Each of a toy beetle's two eyes must glow evenly from one 3 mm lamp behind it. The eye sits on a face that slopes 25°, over an upright round hole 5.01 mm across in a PP hood. A raised brow leaves an oval field 17 mm long round the hole, reaching 6.1 mm uphill of its centre and open downhill. The lamp comes from below and is glued in: 3.0 mm across, 5.16 mm long overall, with a 3.8 mm flange 1 mm thick at its foot. No load acts but knocks in a fall from 1 m. We need 200,000 a year, all alike for left and right.

To hide the lamp as a point of light the eye must scatter it, and it must not crack in a fall. Frosted PC does both, moulded in one piece.

The visible part is an oval dome, about 12.1 × 8.6 mm at its base and 3.2 mm high, well inside the brow. The base is cut at 25° so that it lies flat on the slope, while the spigot stays upright like the hole.

The spigot is 5.1 mm across, 0.09 mm tight in the hood, so the eye holds without screws. Its 3.1 mm bore leaves a 1 mm wall and room for glue round the lamp. The lamp's flange stops against the spigot's end, 3.2 mm below the eye's middle. That leaves about 0.3 mm over the lamp's tip and 2 mm of frosted plastic above that. The mould opens along the spigot, and its core carries the pin for the bore. It parts on the sloping base, except at the downhill edge: there the dome tucks in by 0.05 mm under its widest line, so the parting must climb to that line, up to 0.6 mm above the base, or the cavity would hold the eye.

CAD program (CadQuery, mm):

```python
"""Eye."""

import cadquery as cq

COWL_FACETS = [((37.3, -73.2, 3.3), -36, 25), ((28.5, -70.8, 1.2), 139, 66), ((42, -61.1, 1), 102, 52), ((24, -83.5, 1.3), 243, 33)]  # a point, the way it faces, its slope; the first carries the eye
EYE_HALF_LENGTH = 6.3
EYE_HALF_WIDTH = 4.5
EYE_SUNK = 1.3
EYE_SPIGOT = 5.1
LAMP_BORE = 3.1
LAMP_SEAT = -3.2


def eye_base():
    return cq.Workplane(cq.Plane.XY().rotated((COWL_FACETS[0][2], 0, 0)))


def make_eye():
    """An oval dome on a sloping base, with an upright spigot that takes the lamp."""
    dome = (
        eye_base()
        .workplane(offset=-EYE_SUNK)
        .ellipseArc(EYE_HALF_LENGTH, EYE_HALF_WIDTH, 0, 180, startAtCurrent=False)
        .close()
        .revolve(360, (0, 0), (1, 0))
        .intersect(eye_base().rect(20, 20).extrude(9))
    )
    spigot = (
        cq.Workplane("XZ")
        .polyline([(0, 1.4), (EYE_SPIGOT / 2, 1.4), (EYE_SPIGOT / 2, LAMP_SEAT + 0.3), (EYE_SPIGOT / 2 - 0.2, LAMP_SEAT), (0, LAMP_SEAT)])
        .close()
        .revolve(360, (0, 0), (0, 1))
    )
    bore = (
        cq.Workplane("XZ")
        .moveTo(0, LAMP_SEAT - 1)
        .lineTo(LAMP_BORE / 2, LAMP_SEAT - 1)
        .lineTo(LAMP_BORE / 2, LAMP_SEAT + 4.5 - 1.2)
        .tangentArcPoint((LAMP_BORE / 2 - 1.2, LAMP_SEAT + 4.5), relative=False)
        .lineTo(0, LAMP_SEAT + 4.5)
        .close()
        .revolve(360, (0, 0), (0, 1))
    )
    return dome.union(spigot).cut(bore)


result = make_eye()
```
